A copper stud, 16 mm in diameter, slides through a porcelain insulator when a flameproof transformer is put together. The gap round the stud has to stop a flame, so it may be 0.5 mm at most on the diameter, over at least 25 mm. The fired bore is far too rough for that. We want a lining for it: six a transformer, 1,800 a year.

The porcelain is 152 mm long with a 22 mm bore. At its inner end, slots for a cross pin are cut 8 mm deep. At the outer end a metal cap must bear on the porcelain and not on your part. The lining is held by flexible epoxy, which needs 1 to 2 mm all round. Temperatures swing by about 100 K.

What counts is a true bore. I saw the lining from drawn brass tube and drill it to 16.3 mm. The stud then has 0.3 mm of play, which lets it slide and keeps 0.2 mm in hand below the flame limit.

Brass drills cleanly, doesn't rust onto the stud, and won't seize on copper as readily as copper would.

The outside is 19 mm. That leaves 1.5 mm for the epoxy in the 22 mm bore, and a wall of 1.35 mm.

It is 143 mm long: the porcelain's 152 mm, less 8 mm for the slots and 1 mm at the outer end, so that the cap can't touch it. Far less would stop a flame, but this length lines nearly all of the fired bore and guides the stud all the way.

Over 100 K the brass grows about 0.2 mm more in length than the porcelain. The flexible epoxy takes that up, where a press fit or hard cement could crack the insulator.

The part in OpenSCAD (millimetres):

```openscad
// LV liner.

$fn = 96;

SLEEVE_L = 40;
SLEEVE_HEAD = 32;
LINER_T = 1.5;
LINER_PLAY = 0.3;  // the stud's play in its liner is a cylindrical flamepath, and may be 0.5 at most
LINER_SHORT = 1;
KEY_SLOT = [6, 8];
LV_M = 16;
LV_REACH = 40;

function liner_d(m) = m + 2 * LINER_T;

function liner_l(reach) = SLEEVE_L + SLEEVE_HEAD + 2 * reach - KEY_SLOT[1] - LINER_SHORT;

outside = liner_d(LV_M);
bore = LV_M + LINER_PLAY;
height = liner_l(LV_REACH);

linear_extrude(height = height)
    difference() {
        circle(d = outside);
        circle(d = bore);
    }
```
